This piece covers the back of the index finger's knuckle on an air-driven exercise glove; 30,000 are needed a year. Take as datum the thumb-side end of its 23 mm seam with the hand wrap, X along that seam toward the little finger, Y toward the fingertips. The seam with the middle finger's cover runs from (23, 0) to (15.5, 43), and the next cover on the finger, with its side bands, meets a 23 mm edge from (13.7, 41.4) to (−8.7, 35.9). An actuator lies on top, leaning 14° toward the thumb, with seats 17.4 mm wide and 9 mm long centred at (10.7, 5.7), (7.0, 20.7) and (3.2, 35.7). The first seat slides up to 6 mm at each stroke, and the 22 mm of cloth behind the second, 17 mm of it in this piece, must stretch with it. The piece lies on sweaty skin and is wiped clean.

The cloth has to stretch by 6/22 = 27% at every stroke and still carry bonded seats. Faced neoprene, 2 mm thick, does both: the foam stretches and the knitted face takes adhesive and thread. The piece is flat, so a steel-rule die cuts it in one stroke.

Three edges follow the seams. The corner at (15.5, 43) reaches into the web between the fingers, where this cover meets its neighbour.

The thumb-side edge is free. It draws in to about 9 mm from the actuator's line at the second seat, just outside the seat's 8.7 mm half-width, so the seat is fully backed with little spare cloth toward the thumb. From there it runs out to the 23 mm far edge. The bend between the two runs has a 20 mm radius, so a stretched edge has no sharp notch to tear from.

CAD program (CadQuery, mm):

```python
"""Index panel. The brief's datum is at (-37, 82) here, with X and Y the same way; Z = 0 is the skin side.

A clip of the actuator stands in each seat; its base block sits behind them, on the hand wrap.
"""

import cadquery as cq

PITCH = 15.5
CLIP_L = 6.5
FOLDS_L = PITCH - CLIP_L
BLOCK_L = 15
FIRST_CLIP = BLOCK_L / 2 + FOLDS_L + CLIP_L / 2
BACK_T = 2
FINGER_W = 23
KNUCKLE_SEAM = 3  # beyond the third clip; the next seam is at the fifth
INDEX = (-21.5, 68.5, 14)  # base block, and lean to the left
SEAM_Y = 82  # the seam with the hand wrap
WEB, WEB_ROOT = (-21.5, 125), -14  # the web between the index and middle fingers


def station(k):
    """Distance of clip k (from 1) from the base block's middle."""
    return FIRST_CLIP + (k - 1) * PITCH


def digit_point(x, y):
    base_x, base_y, lean = INDEX
    place = cq.Location((base_x, base_y, 0), (0, 0, 1), 90 + lean)
    return (place * cq.Location((x, y, 0))).toTuple()[0][:2]


HALF = FINGER_W / 2
KNUCKLE_END = station(3) + KNUCKLE_SEAM
rounded = digit_point(station(2), 9)
corners = [
    (-37, SEAM_Y),
    (WEB_ROOT, SEAM_Y),
    WEB,
    digit_point(KNUCKLE_END, -HALF),
    digit_point(KNUCKLE_END, HALF),
    rounded,
]

result = (
    cq.Workplane("XY")
    .polyline(corners)
    .close()
    .extrude(BACK_T)
    .edges("|Z")
    .edges(cq.selectors.NearestToPointSelector((*rounded, BACK_T / 2)))
    .fillet(20)
)
```
